Housing of a pressure unloading valve, between subplate and pilot head. Origin: middle of the subplate face; x right, y rearward, z up.

Subplate: M10 screws at (±33.35, ±21.45), 16 mm heads; 14 mm ports A and B at y -14.3 and 14.3; 4.8 mm ports X and Y at x 25.4 and -25.4; 7.5 mm locating hole at (-19.05, -21.45).

Head at z 45: 3/8-24 screws at (±15.88, ±30.15), 17 mm deep, 36 kN each; pilot passages at y -29.5 (X), 21.5 (B) and 29.5 (Y), the last two threaded M5 for a plug that shuts one of them; 4 mm dowel at (11, -19).

A sleeve, 22.2 x 27.9 mm, sits centrally against the head; A enters below, and windows at z 24 to 31 lead to B.

A and X carry 350 bar, B 30; 60 l/min of mineral oil. A relief valve, X fed from A inside, will share its tooling. 3,000 a year.

Oil from A must turn inward to reach the sleeve, and B must collect it from all round. Cores form both rooms without plugged cross drillings, so the body is a sand casting in GJL-300 iron.

The gallery leaves 5.4 mm round the sleeve. It holds only tank pressure, so 4.9 mm of wall to the flanks is ample: 3 x 16.5/4.9 = 10 MPa. The flanks are hollowed to let the mounting screws' heads down onto an 88 x 64 mm flange.

X and Y lie off the head's centre line. From an M12 hole in each end, a slant drilling reaches the port and a 3.2 mm drilling comes down from the head, and one plug closes the hole. The front hole runs on to A, with an M5 thread for a plug that the relief valve leaves out.

The casting has 1° of draft and 2 mm of stock on both joint faces.

The model, in CadQuery:

```python
"""Body."""

import cadquery as cq
from math import atan2, copysign, cos, radians, sin, tan

BOLT_GRID = (66.7, 42.9)
BOLT_HOLE_D, BOLT_SPOT_D, BOLT_SEAT_Z = 10.5, 16.5, 21
PORT_Y, PORT_D = 14.3, 14  # A in front, B behind
SIGNAL_X, SIGNAL_D, SIGNAL_DEPTH = 25.4, 4.8, 12  # X on the right, Y on the left
PIN_AT = (-19.05, -21.45)
PIN_D, PIN_L, PIN_OUT = 6, 14, 6
PORT_RECESS = (21.7, 1.9)
SIGNAL_RECESS = (9.8, 1.5)
JOINT_RECESS = (27.5, 1.5)
PLUG_RECESS = (15.1, 1.15)
STOCK = 2
POINT, JIG_POINT = 140, 118  # carbide and HSS drills
FINE_PITCH, TAP_ROOM = 1, 1.6  # threads of the end plugs; pitches past a screw's or tap's tip
FACE_BREAK, RIM_ARC = 0.4, 240  # chamfer round the milled faces of body and head, and how far it runs round a mounting spot face
LEAD_IN, CAVITY_LEAD_IN = (0.4, 0.7), (0.7, 1.2)  # radial and axial size of the cones that seals pass; each mouth is wider than its ring
BODY_W, BODY_L, BODY_H = 54.5, 92, 45
BODY_DRAFT, FOOT_CHAMFER = 1, 1
CORNER_R, SHOULDER_Z, SHOULDER_R = 3, 18, 16  # the upright corners widen toward the head joint
FLANGE_W, FLANGE_L, FLANGE_H, FLANGE_EDGE_R = 88, 64, 22.5, 1
WAIST, WAIST_R = [(22, 17), (29, 31)], 5  # x, y of the hollow flanks that clear the mounting screws
RIB = [(20, 70, 16), (BODY_H + STOCK, 50, 14)]  # z, span, width of the two side ribs
RIB_EDGE_R, RIB_ROOT_R, ROOT_R = 1.5, 2.5, 2
CAVITY_D, CAVITY_DEPTH, INLET_D = 22.225, 28, 16
GALLERY_W, GALLERY_L, GALLERY_H = 33, 41.5, 9.5
GALLERY_Z, GALLERY_R = 24, 3  # the gallery holds only the pressure of B
A_LEG = [(3, -PORT_Y, PORT_D, PORT_D), (7.5, -6.5, 20, 17), (16, 0, INLET_D, INLET_D)]  # z, y, width, length
B_LEG = [(3, PORT_Y, PORT_D, PORT_D), (10, 16.5, 14, 12), (17, 19.5, 17, 10), (22, 19.5, 17, 10), (29, 16.5, 17, 11)]
TRANSFER_Y, TRANSFER_D, TRANSFER_DEPTH = 29.5, 3.2, 32  # pilot drillings up to the head
SLANT_Y = 37.2  # where the drillings to X and Y cross the plugs' axis; they start square on the coned floor, behind the thread
LINK_DEPTH = 31  # A to X, plugged: the relief valves of the series share this body
PLUG_Z, PLUG_SEAT_Y, PLUG_SPOT_D, PLUG_NOTCH_W = 9.5, 42.5, 19.5, 12  # the spot face is open to the base
PLUG_M = 12
PLUG_HOLE_DEPTH = 12
PLUG_FLANGE_T = 4
INSERT_M = 5
INSERT_PITCH = 0.8
INNER_HOLE_DEPTH, INSERT_HOLE_DEPTH = 22.3, 8.5
DRAIN_Y, DRAIN_DEPTH = 21.5, 14  # the hole to B, and the head's drilling above it
DOWEL_AT = (11, -19)  # the head goes on one way only
DOWEL_D = 4
DOWEL_L = 16
DOWEL_OUT = 8
SCREW_GRID = (31.75, 60.3)
SCREW_D = 9.525
SCREW_CORE_D, SCREW_THREAD_DEPTH, SCREW_HOLE_DEPTH = 8.5, 19, 22
ABOVE = (0, 0, 1)
BELOW = (0, 0, -1)
REAR = (0, 1, 0)


def grid(pitches):
    return [(sx * pitches[0] / 2, sy * pitches[1] / 2) for sx, sy in ((-1, -1), (1, -1), (1, 1), (-1, 1))]


def point_length(d, point=POINT):
    return d / 2 / tan(radians(point / 2))


def slant(end):
    """Start, way and length of the drilling from the floor of a plug's hole to port X (end -1) or Y (end 1)."""
    port = cq.Vector(-end * SIGNAL_X, 0, PLUG_Z)
    way = (port - cq.Vector(0, end * SLANT_Y, PLUG_Z)).normalized()
    length = (port - cq.Vector(0, end * (PLUG_SEAT_Y - PLUG_HOLE_DEPTH), PLUG_Z)).dot(way)
    return port - way * length, way, length


def open_rim(x, y):
    """The rim of a mounting spot face. Its chamfer starts on the plane's x axis, and runs round the side away from the flank."""
    run_x, run_y = WAIST[1][0] - WAIST[0][0], WAIST[1][1] - WAIST[0][1]
    away = atan2(-copysign(run_x, y), copysign(run_y, x))
    start = away - radians(RIM_ARC / 2)
    return cq.Plane((x, y, FLANGE_H), xDir=(cos(start), sin(start), 0), normal=ABOVE)


def spin(outline, on, arc=360):
    """Revolves an outline of (diameter, z) about the normal of a plane."""
    section = cq.Workplane(cq.Plane(on.origin, xDir=on.xDir, normal=on.yDir * -1))
    return section.polyline([(d / 2, z) for d, z in outline]).close().revolve(arc, (0, 0, 0), (0, 1, 0))


def bored(at, along, d, depth):
    return cq.Workplane(cq.Plane(at, normal=along)).circle(d / 2).extrude(depth)


def drilled(at, along, d, depth, point=POINT):
    return spin([(0, 0), (d, 0), (d, depth), (0, depth + point_length(d, point))], cq.Plane(at, normal=along))


def tapped(at, along, d, depth, pitch=FINE_PITCH, point=POINT):
    """A thread in a hole that is drilled to this depth."""
    return drilled(at, along, d - pitch, depth, point).union(bored(at, along, d, depth - TAP_ROOM * pitch))


def lead_in(at, along, d, size=LEAD_IN):
    return spin([(0, 0), (d + 2 * size[0], 0), (d, size[1]), (0, size[1])], cq.Plane(at, normal=along))


def rounded(width, length, r, z=0):
    return cq.Sketch().rect(width, length).vertices().fillet(r).reset().moved(cq.Location(cq.Vector(0, 0, z)))


def body_casting():
    """The body's outside as cast, with stock on both joint faces. The rear is like the front"""
    lean = tan(radians(BODY_DRAFT))
    box = cq.selectors.BoxSelector
    flange = (
        cq.Workplane(origin=(0, 0, -STOCK))
        .placeSketch(rounded(FLANGE_W, FLANGE_L, ROOT_R))
        .extrude(STOCK + FLANGE_H, taper=BODY_DRAFT)
        .faces(">Z")
        .edges()
        .fillet(FLANGE_EDGE_R)
    )
    levels = ((-STOCK, CORNER_R), (SHOULDER_Z, CORNER_R), (BODY_H + STOCK, SHOULDER_R))
    casting = (
        cq.Workplane()
        .placeSketch(*[rounded(BODY_W - 2 * lean * z, BODY_L - 2 * lean * z, corner, z) for z, corner in levels])
        .loft(ruled=True)
    )

    outline = [(x, -y) for x, y in WAIST] + WAIST[::-1]
    waist = cq.Sketch().polygon(outline + outline[:1]).vertices("<X").fillet(BOLT_SPOT_D / 2).reset()
    flank = cq.Workplane(origin=(0, 0, -STOCK)).placeSketch(waist).extrude(2 * BODY_H, taper=-BODY_DRAFT)
    casting = casting.cut(flank).cut(flank.rotate((0, 0, 0), (0, 0, 1), 180))
    # the upright edges between the hollow flanks and the sides
    casting = casting.edges(box((-30, -30, 0), (30, -25, BODY_H)) + box((-30, 25, 0), (30, 30, BODY_H))).fillet(WAIST_R)

    ribs = (
        cq.Workplane()
        .placeSketch(*[rounded(span, width, RIB_EDGE_R, z) for z, span, width in RIB])
        .loft(ruled=True)
    )
    casting = casting.union(ribs).edges(box((-25, -10, FLANGE_H), (25, 10, BODY_H))).fillet(RIB_ROOT_R)

    # the root of body and ribs on the flange, and down the flange's ends
    root = box((-40, -30, 0), (40, 30, FLANGE_H + 0.5)) + box((-30, -33, 0), (30, 33, FLANGE_H + 0.5))
    return casting.union(flange).edges(root).fillet(ROOT_R)


def body_galleries():
    """The cored rooms: A rises under the sleeve, and the gallery round the sleeve falls to B"""
    rooms = (
        cq.Workplane(origin=(0, (GALLERY_L - GALLERY_W) / 2, GALLERY_Z))
        .slot2D(GALLERY_L, GALLERY_W, 90)
        .extrude(GALLERY_H)
        .faces("|Z")
        .edges()
        .fillet(GALLERY_R)
    )
    inlet_z = A_LEG[-1][0]
    rooms = rooms.union(bored((0, 0, inlet_z), ABOVE, INLET_D, BODY_H + STOCK - inlet_z))
    for leg in (A_LEG, B_LEG):
        sections = []
        for z, y, width, length in [(-STOCK, *leg[0][1:]), *leg]:
            level = cq.Workplane(origin=(0, y, z))
            section = level.circle(width / 2) if width == length else level.ellipse(width / 2, length / 2)
            sections.append(section.val())
        rooms = rooms.union(cq.Workplane(obj=cq.Solid.makeLoft(sections, True)))
    return rooms


casting, galleries = body_casting(), body_galleries()
body = (
    casting.intersect(cq.Workplane().box(2 * FLANGE_W, 2 * BODY_L, BODY_H, centered=(True, True, False)))
    .faces("<Z or >Z")
    .edges()
    .chamfer(FACE_BREAK)
)
body = body.cut(
    cq.Workplane("YZ")
    .pushPoints([(-BODY_L / 2, 0), (BODY_L / 2, 0)])
    .polygon(4, 2 * FOOT_CHAMFER)
    .extrude(FLANGE_W / 2, both=True)
)
for x, y in grid(BOLT_GRID):
    body = body.cut(bored((x, y, 0), ABOVE, BOLT_HOLE_D, FLANGE_H))
    body = body.cut(bored((x, y, BOLT_SEAT_Z), ABOVE, BOLT_SPOT_D, BODY_H))
    rim = [(0, -2 * FACE_BREAK), (BOLT_SPOT_D - 2 * FACE_BREAK, -2 * FACE_BREAK), (BOLT_SPOT_D + 2 * FACE_BREAK, 0), (0, 0)]
    body = body.cut(spin(rim, open_rim(x, y), RIM_ARC))
for x, y in grid(SCREW_GRID):
    body = body.cut(drilled((x, y, BODY_H), BELOW, SCREW_CORE_D, SCREW_HOLE_DEPTH))
    body = body.cut(bored((x, y, BODY_H), BELOW, SCREW_D, SCREW_THREAD_DEPTH))
body = body.cut(drilled((*PIN_AT, 0), ABOVE, PIN_D, PIN_L - PIN_OUT))
body = body.cut(drilled((*DOWEL_AT, BODY_H), BELOW, DOWEL_D, DOWEL_L - DOWEL_OUT))
body = body.cut(bored((0, 0, BODY_H), BELOW, CAVITY_D, CAVITY_DEPTH))
body = body.cut(bored((0, 0, BODY_H), BELOW, *JOINT_RECESS))
body = body.cut(lead_in((0, 0, BODY_H - JOINT_RECESS[1]), BELOW, CAVITY_D, CAVITY_LEAD_IN))
for end in (-1, 1):
    body = body.cut(bored((0, end * PORT_Y, 0), ABOVE, *PORT_RECESS))
    body = body.cut(bored((end * SIGNAL_X, 0, 0), ABOVE, *SIGNAL_RECESS))
    body = body.cut(drilled((end * SIGNAL_X, 0, 0), ABOVE, SIGNAL_D, SIGNAL_DEPTH))
    seat, inward, outward = (0, end * PLUG_SEAT_Y, PLUG_Z), (0, -end, 0), (0, end, 0)
    body = body.cut(bored(seat, outward, PLUG_SPOT_D, PLUG_FLANGE_T))
    notch = cq.Workplane(origin=(0, end * (PLUG_SEAT_Y + PLUG_FLANGE_T / 2), 0)).box(PLUG_NOTCH_W, PLUG_FLANGE_T, PLUG_Z)
    body = body.cut(notch)
    body = body.cut(bored(seat, inward, *PLUG_RECESS))
    body = body.cut(tapped(seat, inward, PLUG_M, PLUG_HOLE_DEPTH, point=JIG_POINT))
    body = body.cut(drilled((0, end * TRANSFER_Y, BODY_H), BELOW, TRANSFER_D, TRANSFER_DEPTH))
    start, way, length = slant(end)
    body = body.cut(drilled(start, way, TRANSFER_D, length, JIG_POINT))
body = body.cut(tapped((0, -PLUG_SEAT_Y, PLUG_Z), REAR, INSERT_M, INNER_HOLE_DEPTH, INSERT_PITCH))
body = body.cut(drilled((0, -PLUG_SEAT_Y, PLUG_Z), REAR, TRANSFER_D, LINK_DEPTH))
for y in (DRAIN_Y, TRANSFER_Y):
    body = body.cut(tapped((0, y, BODY_H), BELOW, INSERT_M, INSERT_HOLE_DEPTH, INSERT_PITCH))
body = body.cut(drilled((0, DRAIN_Y, BODY_H), BELOW, TRANSFER_D, DRAIN_DEPTH))
body = body.cut(galleries)

result = body
```
